A hopper hangs in front of a sloping 140 mm tube and needs a prop on its left side. The prop stands on the upper face of the tube's 200 mm square foot flange, 86 mm left of the tube's axis and 34.6 mm up the face's slope from it; that face tilts 30 degrees from level, higher towards the front. It ends 155.5 mm further left and 296 mm higher, under an upright box section that is 20 mm wide and 40 mm deep from front to back. In the worst case it carries 570 N, a full hopper plus a sack on the rim. Goods and wash water run over it, so it should have no open ends. We make 100 machines a year, with one on each.

The flange leaves 30 mm between the tube and its edge. A section 20 mm wide, leaning 27.7 degrees, covers 22.6 mm at any one depth, but the tilted face meets its front higher up, and so 12 mm further out than its back. With its rounded corners the foot spans 32.6 mm and doesn't quite fit: it clears the tube by 1.2 mm at the back, and its front outer corner hangs 2.3 mm over the flange's edge. The bore ends level with the edge there, so the seam must run under that corner, against the edge of the flange, to close it. The section matches the 20 x 40 mm upright above.

I use 304 box tube with a 2 mm wall, 334 mm along its centre line. If the hopper gave no side support at all, 570 N x 155.5 mm = 89 Nm would bend it about its weak axis. The modulus there is about 1,340 mm³, so the stress stays near 66 MPa.

Both ends are sawn. The top is cut at 13.9 degrees, half the lean, so that it meets the upright in a true mitre. The foot needs a compound cut, 27.7 degrees for the lean and 33.1 degrees for the tilted flange. Both ends then close against their neighbours when welded all round, the foot's front outer corner from below.

The model, in CadQuery:

```python
"""Left strut.

The solid is drawn upright: Z runs up its centre line from the middle of the foot, X points to the left and Y to the front.
STRUT_FOOT and STRUT_KNEE are the ends of its mirror image on the right, with Y to the back; length and angles are the same.
"""

from math import atan, atan2, cos, degrees, radians, sin, tan
import cadquery as cq

SHEET = 1.5
THICK = 8
BAR = 40
BAR_WALL = 2
SLOPE, FOOT_Y, FOOT_Z = 60, -94, 85
INLET_S = 54
HOPPER_W = 460
HOPPER_OUT = 555
STRUT_W, STRUT_T, STRUT_X, STRUT_Y = 40, 20, 86, -120
ALONG = cq.Vector(0, cos(radians(SLOPE)), sin(radians(SLOPE)))
OUT = cq.Vector(0, -sin(radians(SLOPE)), cos(radians(SLOPE)))

HOPPER_Z = FOOT_Z + INLET_S * ALONG.z
COLLAR_Z = HOPPER_OUT * OUT.z
STRUT_FOOT = cq.Vector(STRUT_X, STRUT_Y, FOOT_Z + (THICK - (STRUT_Y - FOOT_Y) * ALONG.y) / ALONG.z)
STRUT_KNEE = cq.Vector(HOPPER_W / 2 + SHEET + STRUT_T / 2, STRUT_Y, HOPPER_Z + COLLAR_Z - 4)
STRUT_RUN = STRUT_KNEE - STRUT_FOOT
LEAN = degrees(atan2(STRUT_RUN.x, STRUT_RUN.z))
SKEW = degrees(atan(ALONG.y / ALONG.z / cos(radians(LEAN))))


def sawn(w, h, length, start, end):
    blank = cq.Workplane("XY", origin=(0, 0, -BAR))
    bar = blank.rect(w, h).extrude(length + 2 * BAR).edges("|Z").fillet(2 * BAR_WALL)
    bore = (
        blank.rect(w - 2 * BAR_WALL, h - 2 * BAR_WALL)
        .extrude(length + 2 * BAR)
        .edges("|Z")
        .fillet(BAR_WALL)
    )
    bar = bar.cut(bore)
    for z, (mitre, bevel), waste in ((0, start, -2 * BAR), (length, end, 2 * BAR)):
        plane = cq.Plane(origin=(0, 0, z), normal=(-tan(radians(mitre)), -tan(radians(bevel)), 1))
        bar = bar.cut(cq.Workplane(plane).rect(4 * BAR, 4 * BAR).extrude(waste))
    return bar


result = sawn(STRUT_T, STRUT_W, STRUT_RUN.Length, (LEAN, SKEW), (LEAN / 2, 0))
```
